- Floor of a small underwater vehicle. It carries an instrument box and trim weights, and must let water through when the vehicle dives.
- Datum: the level of two parallel 20 mm pipes, 160 mm apart, with x = 0 at their front fittings. Fittings of 25 mm diameter sit on them at x = 0, 66, 200 and 266; the floor hangs against their undersides.
- The box's two front corners rest on it at x = 126, 36 mm either side of the middle and 28 mm below the pipe axes.
- Two M5 bolts pass through at x = 55, 36 mm either side of the middle. On deck they push up with 12 N together.
- The deck is 38.6 mm below the pipe axes, and the floor must not touch it.
- A cable clamp begins at x = 264.
- Pool and sea water.
- 16 a year.

The fittings and the box's corners give points on one curve, and an inner radius of 190 mm meets them all. A bow is also stiffer than a flat sheet. Its lowest point is 34.5 mm below the pipe axes, which leaves 4 mm to the deck.

I choose 3 mm polypropylene: pool water does not attack it, and it is slightly lighter than water. It is laser cut flat, then bowed hot over a form, so no mould is needed.

Square holes of 6 mm at 8 mm pitch leave 55% of the area open. They also take the M5 bolts, and the cable ties that hold the tray to the pipes, anywhere on the grid, so no special holes are needed. The sheet is 266 mm long and ends 4 mm short of the clamp. Its 194 mm developed width runs about 7 mm past the line where it touches the fittings, which gives the ties an edge to hold. Under the bolts' 12 N I expect less than 3 mm of sag, to be tested.

The part in build123d (millimetres):

```python
"""Tray. Bowed about the x axis, and hanging below it.

The origin is at the middle of its length: 127 aft of the front fittings, midway between the pipes and 158.4 above their axes.
"""

from math import degrees
from build123d import *

TRAY_T, TRAY_R, TRAY_BORDER = 3, 190, 2
MESH_PITCH = 8
MESH_HOLE = 6
MESH_ROWS = 24
MESH_COLUMNS = 33
TRAY_MID_R = TRAY_R + TRAY_T / 2
TRAY_W = (MESH_ROWS - 1) * MESH_PITCH + MESH_HOLE + 2 * TRAY_BORDER
TRAY_L = (MESH_COLUMNS - 1) * MESH_PITCH + MESH_HOLE + 2 * TRAY_BORDER


def row(count, pitch):
    return [(k - (count - 1) / 2) * pitch for k in range(count)]


def mesh_angle(bars):
    """Angle from the tray's keel to a place so many mesh pitches across it."""
    return bars * MESH_PITCH / TRAY_MID_R


half = degrees(TRAY_W / 2 / TRAY_MID_R)
with BuildPart() as tray:
    with BuildSketch(Plane.YZ):
        with BuildLine():
            inner = CenterArc((0, 0), TRAY_R, 270 - half, 2 * half)
            outer = CenterArc((0, 0), TRAY_R + TRAY_T, 270 - half, 2 * half)
            Line(inner @ 0, outer @ 0)
            Line(inner @ 1, outer @ 1)
        make_face()
    extrude(amount=TRAY_L / 2, both=True)
    with Locations(*[Rot(degrees(mesh_angle(bars)), 0, 0) * Pos(x, 0, -TRAY_MID_R) for bars in row(MESH_ROWS, 1) for x in row(MESH_COLUMNS, MESH_PITCH)]):
        Box(MESH_HOLE, MESH_HOLE, 2 * TRAY_T, mode=Mode.SUBTRACT)

result = tray.part
```
